This part ties the front ends of a small tracked robot's two beams together and carries both front idler axles. Datum: the idler axis on the robot's centre plane; x left, y rear, z up.

- Beams: 8 mm square, outer faces at x = ±44, tops at z = 20. M4 cross holes at y = -16 and 0, z = 16.
- Idler axles: M4 screws at y = 0, z = 0, with a nut 7 mm across flats on each side of your part.
- Nose plate: rests on a level face at z = -13.5, with M4 screws at x = ±24, y = 0.
- Tracks: inner edges at x = ±53.
- Floor: z = -30.7; keep 8 mm clear.

Each idler puts up to 28 N fore and aft and 3.3 N upward at x = ±68. Pupils reuse the part in other builds, with M4 screws on an 8 mm grid. Indoor use; 20,000 a year.

One U in sheet does all three jobs: its flanges clamp the beams and hold the axles, and its floor carries the nose plate. I pierce and blank it from 1.5 mm 5052 aluminium and bend both flanges up, with 1.5 mm inside radius.

The flanges stand 88 mm apart inside, to lie on the beams' outer faces, and rise 35 mm to finish level with the beam tops. The underside is 15 mm below the axle, which leaves 15.7 mm to the floor. The part is 32 mm long, room for four holes at 8 mm pitch. The floor has 9 x 4 holes and each flange 11, for pupils to bolt to. The floor's columns stop at x = ±32: at x = ±40 the holes would end 0.4 mm from the bends, which would pull them oval, and a nut inside needs 3.5 mm of flat beside the hole's centre but would find 2.5 mm. The flange's rear top corner is cut off at 45 degrees.

The worst load is the track's pull, 22.5 mm outside the flange: 28 x 22.5 = 630 N mm. Through the axle's column of three holes, 22.4 mm of height remains, so the stress is 630 / 8.4 = 75 MPa, well below yield.

The part in build123d (millimetres):

```python
"""U bracket. The origin is the middle of the floor's underside, which lies at y = -4, z = -15 from the brief's datum; the axes point the same way."""

import math
from build123d import *

GRID = 8
HOLE = 4.2  # clearance for M4
SHEET, BEND_R, CORNER_R = 1.5, 1.5, 2
WHEEL_R = 28
BAND = 1.7
TREAD = 1
AXLE_Z = WHEEL_R + BAND + TREAD
BEAM = 8
BEAM_X = 40
BEAM_Z = AXLE_Z + 2 * GRID
BEAM_TOP = BEAM_Z + BEAM / 2
BEAM_OUT = BEAM_X + BEAM / 2
U_L = 32
U_Z = BEAM_TOP - 35


def outline(points, rounded=(), radius=CORNER_R):
    """A polygon with the corners of these numbers rounded."""
    face = Face(Wire.make_polygon(points))
    corners = [face.vertices().sort_by_distance(points[k])[0] for k in rounded]
    face = face.fillet_2d(radius, corners) if corners else face
    return face if face.normal_at().Z > 0 else -face


def fold(plane, y, x0, x1, angle):
    """Adds the bend of the sheet on this plane, along its line y from x0 to x1, toward its +Z if positive. Gives the plane of the next face."""
    start = Plane(plane.from_local_coords((0, y, 0)), plane.x_dir, plane.z_dir)
    pivot = start.from_local_coords((0, 0, SHEET + BEND_R if angle > 0 else -BEND_R))
    axis = Axis(pivot, start.x_dir * math.copysign(1, angle))
    edge = Face(Wire.make_polygon([start.from_local_coords(p) for p in ((x0, 0, 0), (x1, 0, 0), (x1, 0, SHEET), (x0, 0, SHEET))]))
    revolve(edge, axis, abs(angle))
    turn = Axis((0, 0, 0), axis.direction)
    return Plane(pivot + (start.origin - pivot).rotate(turn, abs(angle)), start.x_dir, start.z_dir.rotate(turn, abs(angle)))


half, floor = U_L / 2, BEAM_OUT - BEND_R
foot = U_Z + SHEET + BEND_R
top = BEAM_TOP - foot
with BuildPart() as bracket:
    with BuildSketch():
        Rectangle(2 * floor, U_L)
        with GridLocations(GRID, GRID, 9, 4):  # one more column on each side would lie too near the bends
            Circle(HOLE / 2, mode=Mode.SUBTRACT)
    extrude(amount=SHEET)
    flange = fold(Plane((0, 0, 0), (0, -1, 0), (0, 0, 1)), floor, -half, half, 90)
    with BuildSketch(flange):
        add(outline([(-half, 0), (half, 0), (half, top), (GRID - half, top), (-half, top - GRID)], (2, 3, 4)))
        with Locations([((1.5 - column) * GRID, BEAM_Z - foot - row * GRID) for row in range(3) for column in range(4 if row else 3)]):
            Circle(HOLE / 2, mode=Mode.SUBTRACT)
    extrude(amount=SHEET)
    mirror(about=Plane.YZ)

result = bracket.part
```
